The shoulder of a robot arm turns between two upright supports on a turntable. The far one holds the reducer; this one carries the free end. All heights are from the shoulder's axis.
- Bearing: 35 × 47 × 7 mm, put in from the arm's side. The 35 mm trunnion passes right through.
- The turntable's top is 131 mm below, with M5 threads 57 and 67 mm to either side, screwed from above. The part must find its place on the trunnion before it is fixed.
- On the outer face: a circuit board on M3 spacers in a 44 mm square, centred 85 mm below, and an encoder head on two M2.5 screws 15 mm apart, 29 mm below.
- Two cables, 4 and 2 mm, pass from one face to the other beside the board, which is 52 mm square.
- A plastic cover piece hangs on two 2.9 mm screws, 38 mm to either side and 60 mm below.
- Worst load: 1.2 kN level, along the part's width.
- 40 a year.

I mill it from 6061 plate, 10 mm thick: 7 mm for the bearing's seat and 3 mm for a shoulder behind it. The shoulder's 43 mm opening lets the trunnion through.

The body is 92 mm wide with a round top of 46 mm radius. At its foot the load gives 1,200 × 131 / 14,100 = 11 MPa, so strength doesn't set the thickness.

The screws do ask for something, as they come from above. Two ears, 13 mm high, widen the foot to 145 mm and take them outside the body, where a key has free way. Their holes are 5.5 mm for M5, so the part can settle on the trunnion before it is tightened.

Board and encoder head screw straight into threads in the plate, which saves a bracket. A 14 mm window beside the board lets both cables through. The seat is bored to 46.98 mm, a light press, with a chamfer to start the bearing.

The model, in build123d:

```python
"""Idle cheek."""

import math
from build123d import *

DRIVER_HOLES = 44
SHOULDER_Z = 480
TABLE_Z = 341
TABLE_T = 8
CHEEK_T = 10
CHEEK_BOARD_AT, CHEEK_WINDOW, EAR_H, EAR_SCREWS, FILLER_SCREWS = (0, -85), (35, -95), 13, (-67, -57, 57, 67), [(-38, -60), (38, -60)]
CLEAR = {2.5: 2.9, 3: 3.4, 4: 4.5, 5: 5.5, 6: 6.6, 8: 9, 10: 11}
Y = Vector(0, 1, 0)
Z = Vector(0, 0, 1)
LOW = (Align.CENTER, Align.CENTER, Align.MIN)
CUT = Mode.SUBTRACT


def polar(r, degrees, x=0, y=0):
    return x + r * math.cos(math.radians(degrees)), y + r * math.sin(math.radians(degrees))


def grid(dx, dy=None, at=(0, 0)):
    return [(at[0] + i * dx / 2, at[1] + j * (dx if dy is None else dy) / 2) for i in (-1, 1) for j in (-1, 1)]


def moved(points, by):
    return [(x + by[0], y + by[1]) for x, y in points]


def level(points, z):
    return [(x, y, z) for x, y in points]


def outline(*corners):
    """A sketch through corners (x, y), or (x, y, radius) where one is rounded."""
    area = sum(a[0] * b[1] - b[0] * a[1] for a, b in zip(corners, corners[1:] + corners[:1]))
    with BuildSketch() as s:
        Polygon(*[c[:2] for c in corners[::1 if area > 0 else -1]], align=None)
        for c in corners:
            if len(c) == 3 and c[2]:
                fillet(s.vertices().sort_by_distance((*c[:2], 0))[0], c[2])
    return s.sketch


def both_sides(*corners, axis=0):
    """The corners, and their mirror images back to the start."""
    return outline(*corners, *[tuple(-v if k == axis else v for k, v in enumerate(c)) for c in corners[::-1]])


def normals(circles):
    """For a band laid counter-clockwise round circles (x, y, r): the outward direction of each straight, in degrees."""
    return [math.degrees(math.atan2(b[1] - a[1], b[0] - a[0]) - math.acos((a[2] - b[2]) / math.dist(a[:2], b[:2]))) for a, b in zip(circles, [*circles[1:], circles[0]])]


def wrap(*circles):
    """The sketch inside such a band; a negative radius makes a hollow."""
    ways = normals(circles)
    with BuildSketch() as s:
        with BuildLine():
            for k, (x, y, r) in enumerate(circles):
                before, after, (nx, ny, nr) = ways[k - 1], ways[k], circles[(k + 1) % len(circles)]
                turn = (after - before) % 360 if r > 0 else -((before - after) % 360)
                if r:
                    ThreePointArc(*[polar(r, before + turn * f, x, y) for f in (0, 0.5, 1)])
                Line(polar(r, after, x, y), polar(nr, after, nx, ny))
        make_face()
    return s.sketch


def prism(sketch, z0, z1, mode=Mode.ADD, on=Plane.XY):
    extrude(on.offset(z0) * sketch, amount=z1 - z0, dir=on.z_dir, mode=mode)


def boss(d, z0, z1, at=((0, 0),), mode=Mode.ADD):
    with Locations(*level(at, z0)):
        Cylinder(d / 2, z1 - z0, align=LOW, mode=mode)


def bore(d, z0, z1, at=((0, 0),)):
    boss(d, z0, z1, at, CUT)


def drill(d, at, along, depth, mode=CUT):
    with Locations(*[Plane(p, z_dir=along).location for p in at]):
        Cylinder(d / 2, depth, align=LOW, mode=mode)


def lead_in(d, at, along, size=0.5):
    with Locations(*[Plane(p, z_dir=along).location for p in at]):
        Cone(d / 2 + size, d / 2, size, align=LOW, mode=CUT)


def pair(pitch):
    return [(-pitch / 2, 0), (pitch / 2, 0)]


HEAD_PITCH = 15
CHEEK_FOOT = TABLE_Z + TABLE_T - SHOULDER_Z


def cheek_blank(foot, r):
    """Stands on y = CHEEK_FOOT, with the shoulder's axis at the origin."""
    prism(wrap((-foot, CHEEK_FOOT, 0), (foot, CHEEK_FOOT, 0), (0, 0, r)), 0, CHEEK_T)


CHEEK_HEAD_Y = -29

with BuildPart() as p:
    cheek_blank(46, 46)
    prism(both_sides((72.5, CHEEK_FOOT), (72.5, CHEEK_FOOT + EAR_H, 1), (46, CHEEK_FOOT + EAR_H, 6.5), (46, 0)), 0, CHEEK_T)
    drill(CLEAR[5], [(x, CHEEK_FOOT, CHEEK_T / 2) for x in EAR_SCREWS], Y, EAR_H)
    bore(CLEAR[3], 0, CHEEK_T, FILLER_SCREWS)
    bore(46.98, CHEEK_T - 7, CHEEK_T)
    lead_in(46.98, [(0, 0, CHEEK_T)], -Z)
    bore(43, 0, CHEEK_T)
    bore(3, 0, CHEEK_T, grid(DRIVER_HOLES, at=CHEEK_BOARD_AT))
    bore(2.5, 0, CHEEK_T, moved(pair(HEAD_PITCH), (0, CHEEK_HEAD_Y)))
    bore(14, 0, CHEEK_T, [CHEEK_WINDOW])

result = p.part
```
